Where the cover of a flow meter's electronics head meets its housing, a seal must keep out dust and water jets (IP65) at -20 to 70 °C. It lies in a channel 1.5 mm wide and 1.6 mm deep in the cover's rim and closes on the housing's flat rim, the rims touching once the screws are tight; from the rim's centre, the outline has 5 mm rounded corners at (±48.5, 0) and (±40, ±34.5) mm, front and back bowed out 2 mm, and the channel's centreline runs 1.75 mm inside it, but passes inside the six screws at (±26.5, ±29.5) and (±42, 0), 3.3 mm from their centres, with 1.2 mm bends where it leaves the outline. Installers lift the cover, turn it 180° and refit it, so the seal must stay in the lifted cover unaided; 2,000 are needed a year.

I mould one closed loop in silicone, which stays elastic from -20 to 70 °C and has no joint to leak. It follows the channel inside the screws, so the screw holes need no seals of their own.

The strip is 1 mm wide and 2 mm high. When the rims touch, it is squeezed to 1.6 mm, or 20 %. Rubber keeps its volume, so the strip widens to about 1.25 mm and still has room in the 1.5 mm channel.

A strip that loose would drop out of a lifted cover. So 24 round nubs, 1.8 mm across and about 15 mm apart, grip the channel's flanks with 0.3 mm of interference. They are only 1 mm high, at mid-height. Full-height nubs would put 3.6 mm² of rubber into a 2.4 mm² channel; these make 2.8 mm² at their widest, and the excess moves along the channel.

Compression moulding forms the half-height nubs, which a cut sheet could not. The mould parts at mid-height, which keeps flash off the two sealing faces.

CAD program (build123d, mm):

```python
"""Cover gasket."""

from build123d import *

PLAY = 0.2
PLAN = (48.5, (40, -34.5), (40, 34.5))  # side ridge, front corner, rear corner
BULGE, CORNER_R = 2, 5
SCREWS = [(26.5 * i, 29.5 * j, 90 * j) for j in (-1, 1) for i in (-1, 1)] + [(42, 0, 0), (-42, 0, 180)]  # x, y, the way its pocket opens
POCKET_W = 8
SEAL_IN = 1.75
SEAL_W = 1
SEAL_H = 2
SEAL_LOOP, SEAL_BEND = 6.6, 1.2  # the gasket's way round each screw
NUBS, NUB_D, NUB_H = 24, 1.8, 1  # they grip the channel's flanks


def plan(inset=0, sizes=PLAN):
    """The head's outline: a ridge at each side, front and back gently bowed."""
    ridge, (fx, fy), (rx, ry) = sizes
    with BuildSketch() as outline:
        with BuildLine():
            Polyline((fx, fy), (ridge, 0), (rx, ry))
            ThreePointArc((rx, ry), (0, ry + BULGE), (-rx, ry))
            Polyline((-rx, ry), (-ridge, 0), (-fx, fy))
            ThreePointArc((-fx, fy), (0, fy - BULGE), (fx, fy))
        make_face()
        fillet(outline.vertices(), CORNER_R)
        if inset:
            offset(amount=-inset)
    return outline.sketch


def screw_bays(width):
    """A round-ended strip from each cover screw out through the wall."""
    with BuildSketch() as bays:
        with Locations(*[Location((x, y), way) for x, y, way in SCREWS]):
            SlotCenterPoint((POCKET_W / 2, 0), (0, 0), width)
    return bays.sketch


def seal_line():
    """The gasket's way round the rim; it leaves the screws outside."""
    with BuildSketch() as way:
        add(plan(SEAL_IN))
        add(screw_bays(SEAL_LOOP), mode=Mode.SUBTRACT)
        rim = plan(SEAL_IN).wire()
        fillet([v for v in way.vertices(Select.LAST) if rim.distance_to(v) < PLAY], SEAL_BEND)
    return way.sketch


def rim_loop(width, height):
    """The gasket, or its channel."""
    way = seal_line()
    with BuildPart() as loop:
        with BuildSketch():
            offset(way, width / 2)
            offset(way, -width / 2, mode=Mode.SUBTRACT)
        extrude(amount=height)
    return loop.part


way = seal_line().wire()
with BuildPart() as gasket:
    add(rim_loop(SEAL_W, SEAL_H))
    with Locations(*[way @ (k / NUBS) + (0, 0, SEAL_H / 2) for k in range(NUBS)]):
        Cylinder(NUB_D / 2, NUB_H)

result = gasket.part
```
